This part ties together the outer side of a crawler's track, inside the belt loop. Datum: y from the track's middle, z from the ground, x outward from the face of the steel block that carries it.

- Block: two M8 screws at y = 0, z = 59 and 102.
- Three 10 mm roller pins, M6 in their ends: y = −51, 0, 51, z = 29.5, ending at x = 4. On each, a 22 mm roller ends at x = 0, and a loose ring beside it bears on the plate at x = 2.
- Two axle bars, 40 mm high, centred on z = 69, inner face at x = 10, one M8 bolt each at y = ±54. Each brings 820 N up or down from its axle at y = ±125.
- Guide tabs: M4 at y = ±63 and ±77, z = 107.5. Cover: M4 at y = ±40, z = 27.5 and 107.5.
- A 5 mm key must reach screws behind it at y = ±13.5, z = 52.5 and 103.5, and y = ±64.5, z = 56.

Wheels of 51 mm radius turn at y = ±125, z = 67.5; setting the belt's tension shifts them by up to 1.5 mm either way along y and 1.5 mm up. The belt leaves z = 19 to 116. Mud and water. 2,000 a year.

The axle bars set the section. Each is held by a single bolt, and 820 N at the axle would turn it round that bolt. A channel 40.5 mm high along the plate holds the 40 mm bars above and below with 0.25 mm of play, so they can hardly turn. A channel that runs the full length is what an extrusion gives for nothing: 6063-T6, cut to 166 mm and machined.

The plate is 10 mm thick behind the bars and 6 mm in its lower part, where it steadies the roller pins and holds the cover's lower screws. The pins sit in recesses 2 mm deep, which carry them sideways and spare their M6 bolts.

Both ends are cut to a 54 mm radius, 3 mm clear of the wheels, and still 0.9 mm clear where the setting of the belt brings them nearest. From z = 21 to 115.5 it stays inside the belt. Six 6.5 mm holes let the key through, and the M8 block screws are countersunk, since the bars and the cover lie over them.

The model, in build123d:

```python
"""Side plate. A hexagon key reaches the motors' clamp screws through it.

Here x runs from the machine's middle: the face of the steel block is at x = 185.
"""

from build123d import *

AXLE_Y, WHEEL_Z = 125, 67.5
THROW = 1.5  # of the eccentrics that tension the belts
AXLE_Z = WHEEL_Z + THROW
TOOTH_H = 2.4
DRUM_R = 51
MOTOR_Y = 37.5
MOTOR_Z = 78
INNER_CLAMP = (-24, 25.5)
OUTER_CLAMP = (27, 22)
BLOCK_SCREWS = [(0, 59), (0, 102)]
ROLLER_YS = (-51, 0, 51)
ROLLER_D = 22
ROLLER_DROP = 0.4  # below the drums, so that the rollers bear on level ground too
ROLLER_Z = WHEEL_Z - DRUM_R + TOOTH_H + ROLLER_D / 2 - ROLLER_DROP
SIDE_L, SIDE_BACK_X, SIDE_IN_X, SIDE_LOW_X, SIDE_TOP_X, SIDE_Z0, SIDE_Z1, WHEEL_ROOM, KEY_HOLE = 166, 185, 187, 193, 195.5, 21, 115.5, 54, 6.5
ROLLER_PIN_SEAT = 2
BAR_X = 195
BAR_H = 40
BAR_BOLT_Y = 54
BAR_PLAY = 0.25
TAB_Y = 70
TAB_HOLES = 7
COVER_SCREW = 40
SCREW_ROW_Z = WHEEL_Z + COVER_SCREW


def outline(points, radius=0.0):
    """A face from its corners, all of them rounded."""
    with BuildSketch(mode=Mode.PRIVATE) as sketch:
        with BuildLine():
            Polyline(*points, close=True)
        make_face()
        if radius:
            fillet(sketch.vertices(), radius)
    face = sketch.face()
    return face if face.normal_at().Z > 0 else -face


def across(x):
    """The plane at that x, with y to the right and z up."""
    return Plane.YZ.offset(x)


ROLLERS = [(y, ROLLER_Z) for y in ROLLER_YS]
CLAMPS = [(MOTOR_Y + u, MOTOR_Z + way * v) for (u, v), way in ((INNER_CLAMP, 1), (INNER_CLAMP, -1), (OUTER_CLAMP, -1))]  # the chain runs where a fourth would stand
CLAMP_SCREWS = [(end * y, z) for end in (-1, 1) for y, z in CLAMPS]
TAB_SCREWS = [(a * TAB_Y + b * TAB_HOLES, SCREW_ROW_Z) for a in (1, -1) for b in (1, -1)]
COVER_SCREWS = [(a * COVER_SCREW, WHEEL_Z + b * COVER_SCREW) for b in (1, -1) for a in (1, -1)]
BAR_BOLTS = [(-BAR_BOLT_Y, AXLE_Z), (BAR_BOLT_Y, AXLE_Z)]


def side_section():
    """A ribbed plate with a channel for the bars."""
    low, high = AXLE_Z - BAR_H / 2 - BAR_PLAY, AXLE_Z + BAR_H / 2 + BAR_PLAY
    return outline([(SIDE_IN_X, SIDE_Z0), (SIDE_LOW_X, SIDE_Z0), (SIDE_LOW_X, low - 2.5), (BAR_X + 2.5, low - 2.5), (BAR_X + 2.5, low), (BAR_X, low), (BAR_X, high), (BAR_X + 2.5, high),
                    (BAR_X + 2.5, high + 2.5), (SIDE_TOP_X, high + 2.5), (SIDE_TOP_X, SIDE_Z1), (SIDE_BACK_X, SIDE_Z1), (SIDE_BACK_X, low - 2), (SIDE_IN_X, low - 4)], 0.4)


with BuildPart() as part:
    extrude(Plane.XZ * side_section(), amount=SIDE_L / 2, both=True)
    with BuildSketch(across(BAR_X + 5)):
        for d, places in ((2 * WHEEL_ROOM, [(-AXLE_Y, WHEEL_Z), (AXLE_Y, WHEEL_Z)]), (4, TAB_SCREWS + COVER_SCREWS), (8, BAR_BOLTS), (6.6, ROLLERS), (KEY_HOLE, CLAMP_SCREWS)):
            with Locations(*places):
                Circle(d / 2)
    extrude(amount=-17, mode=Mode.SUBTRACT)
    with BuildSketch(across(SIDE_IN_X)):
        with Locations(*ROLLERS):
            Circle(5)
    extrude(amount=ROLLER_PIN_SEAT, mode=Mode.SUBTRACT)
    with Locations(*[across(x).location * Pos(*at) for x, at in zip((BAR_X, SIDE_TOP_X), BLOCK_SCREWS)]):
        CounterSinkHole(4.25, 9, depth=12, counter_sink_angle=90)

result = part.part
```
